This part carries a breaker's plastic handle and stretches the two main springs of its toggle. Positions are from its pivot, x toward ON, z up toward the handle.

- It rocks 20.5° each way on two 4 mm studs, outside a frame 25.4 mm across.
- Staked pin heads, 4.2 mm across and 0.6 proud, stand on the frame's outer faces at (17.2, 23.5), (17.5, 11.4) and (-18.8, 23.0). It must miss them throughout its swing.
- Two springs of 1.5 mm wire pull toward the frame with up to 105 N each, 7.2 mm either side of the middle. They hook over a loose cross pin, 2.5 x 24 mm, with its axis at z = 37.75. At ON their line of pull passes the pivot 2.7 mm on the ON side.
- A 3 mm pin at (7.8, 21) passes through both sides and resets the latch; at ON it also stops against the frame, on a level edge at z = 15.4.
- The hand pushes with up to 80 N, 51 mm above the pivot.
- The handle sits loose over the top 3.5 mm of this part, in a socket of 13.2 x 28.6 mm.

The yoke has to bridge the frame and leave its inside free, so I make it a U from 1.2 mm S355, with both legs bent down in a progressive die. The legs are 25.8 mm apart, 0.2 mm clear of each frame plate. At ON the frame's edge pushes the reset pin straight up, 14.7 mm beside the pivot, against both hand and springs. The pin sees up to (80 x 51 + 2 x 105 x 2.7) / 14.7 = 316 N, which is why I want a structural grade.

The cross pin lies on the roof, whose top is at z = 36.5. Two slots of 8.2 x 1.8 mm let the spring hooks through. The pin reaches almost to the legs and so shares the bending of the slotted roof.

With 0.2 mm beside the frame, the legs cannot pass over the pin heads; they have to go round them. On the ON side each leg is cut back to x = 5.2 above the reset pin, which leaves about 0.6 mm to the nearest head at full swing.

Holes are 4.1 mm for the studs and 3.1 for the reset pin. The yoke is zinc plated.

The model, in FreeCAD:

```python
"""Handle yoke."""

import math

import FreeCAD as App
import Part
from FreeCAD import Vector

LENGTH = 130
WIDTH = 75
PLAY = 0.2
PIN_PLAY = 0.1
SIDES = (-1, 1)
STEEL = 1.2
BEND_R = 1
PIN_D = 3
AXLE_D = 4
HUB_R = 3.8
FRAME_Y, YOKE_TOP, YOKE_X, RESET_PIN = 11.5, 36.5, 6.5, Vector(7.8, 21, 0)
YOKE_Y = FRAME_Y + 2 * STEEL + PLAY  # the yoke straddles the side plates
SPRING_Y = 7.2

XY = App.Rotation()
XZ = App.Rotation(Vector(1, 0, 0), 90)
YZ = App.Rotation(Vector(1, 1, 1), 120)


def mirrored(half):
    """Corners (x, y, radius) of one half, closed by their image in the x axis."""
    return half + [(x, -y, r) for x, y, r in reversed(half)]


def oblong(xs, width, radius):
    return mirrored([(xs[0], -width / 2, radius), (xs[1], -width / 2, radius)])


YOKE_LEG = [(-YOKE_X, YOKE_TOP, 0), (-YOKE_X, 31, 6), (-HUB_R, -HUB_R, 3.7), (3, -HUB_R, 3.7), (11.8, 24.3, 3.2), (5.2, 24.3, 2), (5.2, 30.5, 2),
            (YOKE_X, 32, 1.5), (YOKE_X, YOKE_TOP, 0)]
HOOK_SLOTS = [[(x, y + j * SPRING_Y, r) for x, y, r in oblong((-4.1, 4.1), 1.8, 0.8)] for j in SIDES]
YOKE_HOLES = [(Vector(0, 0, 0), AXLE_D + PIN_PLAY), (RESET_PIN, PIN_D + PIN_PLAY)]


def rounded(corners):
    """Face in the XY plane with an arc at each corner that has a radius."""
    points = [Vector(x, y, 0) for x, y, _ in corners]
    bends = []  # start, middle and end of each corner
    for i, (_, _, radius) in enumerate(corners):
        p = points[i]
        if not radius:
            bends.append((p, None, p))
            continue
        a = (points[i - 1] - p).normalize()
        b = (points[(i + 1) % len(points)] - p).normalize()
        half = a.getAngle(b) / 2
        reach = radius / math.tan(half)
        middle = p + (a + b).normalize() * (radius / math.sin(half) - radius)
        bends.append((p + a * reach, middle, p + b * reach))
    edges = []
    for i, (start, middle, end) in enumerate(bends):
        edges.append(Part.LineSegment(bends[i - 1][2], start).toShape())
        if middle is not None:
            edges.append(Part.Arc(start, middle, end).toShape())
    return Part.Face(Part.Wire(edges))


def plate(base, rotation, corners, thickness, holes=()):
    """Extrudes an outline with its holes (place, diameter) to both sides of a plane."""
    down = Vector(0, 0, -thickness / 2)
    solid = rounded(corners).translated(down).extrude(Vector(0, 0, thickness))
    for place, diameter in holes:
        solid = solid.cut(Part.makeCylinder(diameter / 2, thickness, place + down))
    return solid.transformed(App.Placement(base, rotation).toMatrix())


def bent(y, z, bottom, thickness, radius, width):
    """Extrudes a strip that is bent over to both sides, with that inside radius."""
    inner_y, inner_z = y - thickness, z - thickness
    outline = [(-y, bottom, 0), (-y, z, radius + thickness), (y, z, radius + thickness), (y, bottom, 0),
               (inner_y, bottom, 0), (inner_y, inner_z, radius), (-inner_y, inner_z, radius), (-inner_y, bottom, 0)]
    return plate(Vector(0, 0, 0), YZ, outline, width)


z = YOKE_TOP - STEEL / 2
yoke = bent(YOKE_Y, YOKE_TOP, -5, STEEL, BEND_R, LENGTH)
yoke = yoke.common(plate(Vector(0, 0, 0), XZ, YOKE_LEG, WIDTH, YOKE_HOLES))
for slot in HOOK_SLOTS:
    yoke = yoke.cut(plate(Vector(0, 0, z), XY, slot, 2 * STEEL))

result = yoke.removeSplitter()
Part.show(result)
```
